- One of the lifting rotors of a 46 g indoor toy quadcopter; this one turns anticlockwise seen from above.
- Datum: upper face of the motor can, z = 0, on the shaft's axis.
- Shaft: plain, 1 mm across, standing 4.6 mm out of the can. A bush 2.4 mm across stands 0.3 mm high round it, and the motor's holder reaches z 0.5.
- Guard ring: 46 mm inside, from z −3.8 to 4.5. The blade tips must turn within that height.
- Duty: 11.5 g of lift at just over 25,000 rpm in hover, 19 g at 32,500 rpm, with 0.95 mN m at the shaft.
- It hits walls and fingers, and owners must be able to pull it off and fit a new one.
- 200,000 a year.

Blades that strike walls and fingers should be soft and cheap to replace, so the propeller is one polypropylene moulding.

Three blades reach a radius of 19.95 mm and leave about 3 mm to the ring. The pitch is 26 mm. At 417 turns a second that is 10.8 m/s, against about 6 m/s of air drawn through the disc in hover, so the blades keep some angle of attack. Near the hub the angle is held at 30°. The blades are 1 mm thick at the root and 0.75 mm at the tip, with 0.4 mm edges, as thin as the mould fills. These are measured along the shaft; square to the blade, the root is 0.87 mm thick and the edges there 0.35 mm.

The hub's bore is 0.95 mm, held to 0.03 either way, so it always grips the 1 mm shaft. It is 3.4 mm deep, and the shaft's end stops the hub 1.2 mm above the can. That gap takes a fork to lever it off. A 0.5 mm vent lets air out as it is pressed on.

The part in build123d (millimetres):

```python
"""Propeller CCW. Here z = 0 is the hub's underside, 1.2 mm above the upper face of the motor can."""

import math
from functools import cache
from build123d import *

SIDES = (1, -1)
LEAD_IN = 0.3
SHAFT_OUT = 4.6
HUB_D, HUB_H, HUB_CHAMFER = 5.8, 7.4, 0.4
HUB_GAP = 1.2  # over the can, for the fork that levers it off
HUB_BORE = 0.95
VENT_D = 0.5
HUB_SEAT = SHAFT_OUT - HUB_GAP
BLADES, BLADE_PITCH, BLADE_STEEPEST = 3, 26, 30
BLADE_Z, BLADE_CAMBER, ROOT_R = 2.3, 0.04, 0.3
BLADE_ROOT_T, BLADE_TIP_T, BLADE_EDGE = 1, 0.75, 0.4  # a lens in section, as thin as the mould fills
BLADE_ROWS = [(2, 2.8), (4.5, 4.8), (7.5, 6.6), (10.5, 7.2), (13.5, 6.8), (16.5, 5.6), (18.5, 4.2), (19.5, 2.8), (19.95, 1.4)]  # radius, chord in plan


def tan(degrees):
    return math.tan(math.radians(degrees))


def blade_line(radius, chord):
    """Trailing edge, middle and leading edge of an anticlockwise blade's camber line, as (y, z)."""
    rise = min(BLADE_PITCH / (2 * math.pi * radius), tan(BLADE_STEEPEST)) * chord / 2
    return [(-chord / 2, BLADE_Z - rise), (0, BLADE_Z + BLADE_CAMBER * chord), (chord / 2, BLADE_Z + rise)]


@cache
def make_propeller_ccw():
    with BuildPart() as blade:
        for radius, chord in BLADE_ROWS:
            line = blade_line(radius, chord)
            thick = (BLADE_EDGE, BLADE_ROOT_T - (BLADE_ROOT_T - BLADE_TIP_T) * (radius / BLADE_ROWS[-1][0]) ** 4, BLADE_EDGE)
            upper, lower = ([(y, z + s * t / 2) for (y, z), t in zip(line, thick)] for s in SIDES)
            with BuildSketch(Plane.YZ.offset(radius)):
                with BuildLine():
                    ThreePointArc(*lower)
                    Line(lower[2], upper[2])
                    ThreePointArc(*upper[::-1])
                    Line(upper[0], lower[0])
                make_face()
        loft()
    with BuildPart() as propeller:
        with BuildSketch(Plane.XZ) as hub:
            with BuildLine():
                Polyline((0, HUB_H), (0, 0), (HUB_D / 2 - HUB_CHAMFER, 0), (HUB_D / 2, HUB_CHAMFER), (HUB_D / 2 - 0.05, HUB_H - HUB_D / 2 + 0.05))
                RadiusArc((HUB_D / 2 - 0.05, HUB_H - HUB_D / 2 + 0.05), (0, HUB_H), -(HUB_D / 2 - 0.05))
            make_face()
        revolve(axis=Axis.Z)
        propeller.part = propeller.part.rotate(Axis.Z, 180 / BLADES)
        with PolarLocations(0, BLADES):
            add(blade.part)
        fillet([e for e in propeller.edges().filter_by(GeomType.BSPLINE) if all(math.hypot((e @ t).X, (e @ t).Y) < HUB_D / 2 + 0.01 for t in (0, 0.5, 1))], ROOT_R)
        # the shaft bottoms in the bore; the air leaves by the vent
        with BuildSketch(Plane.XZ):
            Polygon((0, 0), (HUB_BORE / 2 + LEAD_IN, 0), (HUB_BORE / 2, LEAD_IN), (HUB_BORE / 2, HUB_SEAT), (VENT_D / 2, HUB_SEAT), (VENT_D / 2, HUB_H), (0, HUB_H), align=None)
        revolve(axis=Axis.Z, mode=Mode.SUBTRACT)
    return propeller.part


result = make_propeller_ccw()
```
